A chain sprocket winds up a circuit breaker's closing spring, but must run free of the camshaft when the spring lets go or the motor runs on. It needs a bearing on a shaft that is hexagonal.

- Shaft: hexagon, 22 mm across flats and 25.4 mm across corners.
- On it, a cam and a wheel face each other 34.5 mm apart. The part must keep that distance.
- Sprocket: 30 mm bore, 22.3 mm long, hub 40 mm across. It begins 12 mm from the cam and must keep its place to within 0.5 mm.
- Load while winding, at 40 N m: the chain pulls with 760 N at 52.7 mm, and a pawl pushes with 1.7 kN at 23 mm. Together they reach 2.5 kN.
- Sprocket and shaft turn together under this load and slip only when unloaded.
- 10,000 cycles, greased; 1,500 a year.

One turned piece does three jobs: it makes the hexagon round, spaces cam and wheel, and keeps the sprocket in line with its chain.

The bore is 25.5 mm, a slip fit over the hexagon's corners. The outside is 29.95 mm, so the sprocket has 0.05 mm of running play. That leaves a wall of 2.2 mm, which is enough because the shaft's corners support it from within.

Phosphor bronze lets the steel sprocket slip without seizing. Over the sprocket's length the pressure is 2,500 / (30 x 22.3) = 3.7 MPa, and the surfaces do not even slide then.

A collar 36 mm across and 2 mm thick ends 11.8 mm from the cam. The sprocket runs between it and the wheel with 0.4 mm of end play. Turning the collar from the same bar saves a loose ring, which would need fixing.

The sleeve is 34.5 mm long and its ends bear on cam and wheel.

CAD program (FreeCAD, mm):

```python
"""Sprocket sleeve."""

import FreeCAD as App
import Part
from FreeCAD import Vector

RUN = 0.05  # play of a running fit, off the shaft
CLIP_GAP = 0.2  # gap between collar and sprocket
SPACER_D = 30
SPACER_BORE = 25.5
CAM_X = 101
CAM_T = 12
HOLD_WHEEL_X = (141.5, 151.5)

SPROCKET_HUB_X = CAM_X + CAM_T / 2 + 12

start, collar = CAM_X + CAM_T / 2, SPROCKET_HUB_X - CLIP_GAP
length = HOLD_WHEEL_X[0] - start

# A turned piece along z, with chamfered ends
bush = Part.makeCylinder((SPACER_D - RUN) / 2, length)
bush = bush.makeChamfer(0.3, [e for e in bush.Edges if isinstance(e.Curve, Part.Circle)])
bush = bush.fuse(Part.makeCylinder(36 / 2, 2, Vector(0, 0, collar - 2 - start)))
bush = bush.cut(Part.makeCylinder(SPACER_BORE / 2, length + 2, Vector(0, 0, -1)))

result = bush
Part.show(result)
```
